In the right-hand bay of a small drone, a video transmitter and its whip aerial need firm mounting on the soft foam floor. The transmitter is a 36 mm square board with M3 holes on a 30.5 mm square and a heat spreader that stands 2.5 mm out of its underside, turning about 8 W into heat in the air stream; it sits on four 4 mm spacers; the aerial's 8 × 8 mm foot stands 60.5 mm behind the board's centre and 8 mm to one side, and carries a stalk about 120 mm tall. The bay is 45 mm wide and runs from 68 mm ahead of the board's centre to 69 mm behind it. Its floor has a pocket under each of the board's holes, 8 mm wide and 2.5 mm deep, for a screw head. Production is 1,000 a year, and the transmitter must come off for repair.

Plywood 3 mm thick spreads the loads of board and aerial over the foam and glues to it firmly. It is flat work, so the laser cuts it complete.

Four 3.2 mm holes on the 30.5 mm square take M3 screws as fixed studs, from which the board lifts off upward. The plate round them is 41 × 44 mm, which leaves about 3.6 mm of wood beside the holes and 2 mm of room at each bay wall. The spacers leave 1.5 mm between the heat spreader and the plate, and air enters there from the sides. A 20 mm hole under the board's centre deepens this gap to 4.5 mm; the foam closes it below, so no air comes up through it.

The aerial could have had its own base, but a knock on a 120 mm stalk would tip a small pad out of the foam. A tail half the plate's width runs back instead and ends 2 mm behind the aerial's foot, so the whole plate resists the knock. The other half is left out, which keeps the bay's floor free there. Corners are rounded to 3 mm.

The part in CadQuery (millimetres):

```python
"""Transmitter seat."""

import cadquery as cq

SIDE_Y = 192
PLY = 3
STACK_PITCH = 30.5
VTX_SEAT = (41, 44)
WHIP_FOOT = (-125, 252.5)
STACK_HOLES = [(i * STACK_PITCH / 2, j * STACK_PITCH / 2) for i in (1, -1) for j in (1, -1)]


def make_transmitter_seat():
    """Takes a 36 mm board on the 30.5 mm pattern, with a hole that deepens the air gap under it; its tail carries the whip aerial."""
    half, front, tail = VTX_SEAT[0] / 2, VTX_SEAT[1] / 2, WHIP_FOOT[1] - SIDE_Y + 6
    return (
        cq.Workplane("XY")
        .polyline([(-half, -front), (half, -front), (half, tail), (0, tail), (0, front), (-half, front)])
        .close()
        .extrude(PLY)
        .edges("|Z")
        .fillet(3)
        .faces(">Z")
        .workplane(origin=(0, 0, 0))
        .hole(2 * 10)
        .pushPoints(STACK_HOLES)
        .hole(2 * 1.6)
    )


result = make_transmitter_seat()
```
